On each side of a printing machine a lead screw lifts the swing arm's saddle, which slides on a guide rod. This part joins the upper ends of column, rod and screw.

Datum: the screw's axis at the column's top face; x outwards, y to the back, in mm.
- Column: x -17.8 to 33, y ±38.1, with two M6 threads at x 17, y ±21.
- Guide rod: 30 diameter, level with the column's top, M8 thread in its end, at x -35, y -95.
- Lead screw: a 12 journal that rises 18 above the datum. It turns in a bought bush, 16 outside and 8 long with a flange, and needs steadying only; its thrust is taken below.
- The arm's weight puts about 400 N m on two rods 356 long: 400 / 2 / 0.356 = 560 N forwards at each rod's top.
- The open arm comes as near as y -125.
- One design for left and right; 400 a year.

The column and the rod end at one height, and the screw's journal rises past it, so a flat plate can join them, and the 560 N acts in its plane, where it is stiffest. I laser cut it from 7.94 mm S235, 115 x 154 mm, with the outer front corner cut off. Its front edge is at y -116, 9 mm short of the open arm. That clears the arm but not a finger, which needs 25 mm (ISO 13854), and a motor opens the arm. Cutting the plate back doesn't cure it, for the rod itself stands only 15 mm from the arm. Nor can a guard at the column close the gap: a bar of the arm crosses in front of the rod, and travels 100 mm up and down with the saddle. While the arm is shut, the bar is 60 mm from the rod, so a whole hand fits in, and a hand needs 100 mm. No shape of this plate makes that safe. Before the machine runs, the lead engineer must choose between a guard round the whole arm, with a light curtain at the front that stops it, and a new layout that keeps the open arm 120 mm from rods and plates: the shut arm then leaves room for a forearm too, which needs that much.

The thickness suits the bush, which is 8 mm long and sits in the plate over its whole length. Only that hole is reamed, to 16 mm. The others have clearance, 9 mm for the rod's M8 screw and 6.6 mm for the column's M6 screws, so the plate can settle before it is tightened and doesn't force the lead screw sideways. Friction then holds the rod: an M8 screw at about 15 kN gives 15 x 0.15 = 2.2 kN.

The holes are plain, so the same plate turned over fits the other side. It is tumbled and powder coated, with the bush's hole plugged to keep its fit.

The part in OpenSCAD (millimetres):

```openscad
// Column top. z = 0 is the middle of the plate's thickness, 3.97 above the column's top face.

$fn = 96;

INCH = 25.4;
PLATE_8 = 7.94;
CLEAR_6 = 6.6;
CLEAR_8 = 9;
CROSS_YS = [330, 705];  // y from the front of the machine's legs; the guide rod stands at the second
GUIDE_X = 263;
GUIDE_Y = CROSS_YS[1];
SCREW_X = 298;
SCREW_Y = 800;
COLUMN_OUT = 33;
COLUMN_D = 3 * INCH;
COLUMN_TOP_W = 115;
COLUMN_CAP_HOLES = [[17, -21], [17, 21]];
SCREW_BUSH_D = 16;
CORNER_R = 5;

module outline(x, y, inner) {
    offset(r = CORNER_R) offset(delta = -CORNER_R)
        polygon([
            [inner, y - 21],
            [x + 22, y - 21],
            [COLUMN_OUT, -COLUMN_D / 2],
            [COLUMN_OUT, COLUMN_D / 2],
            [inner, COLUMN_D / 2]
        ]);
    // the one sharp corner
    translate([COLUMN_OUT - 2 * CORNER_R, COLUMN_D / 2 - 2 * CORNER_R])
        square(2 * CORNER_R);
}

module column_top() {
    x = GUIDE_X - SCREW_X;
    y = GUIDE_Y - SCREW_Y;
    inner = COLUMN_OUT - COLUMN_TOP_W;

    linear_extrude(PLATE_8, center = true)
        difference() {
            outline(x, y, inner);
            circle(d = SCREW_BUSH_D);
            translate([x, y]) circle(d = CLEAR_8);
            for (p = COLUMN_CAP_HOLES)
                translate(p) circle(d = CLEAR_6);
        }
}

column_top();
```
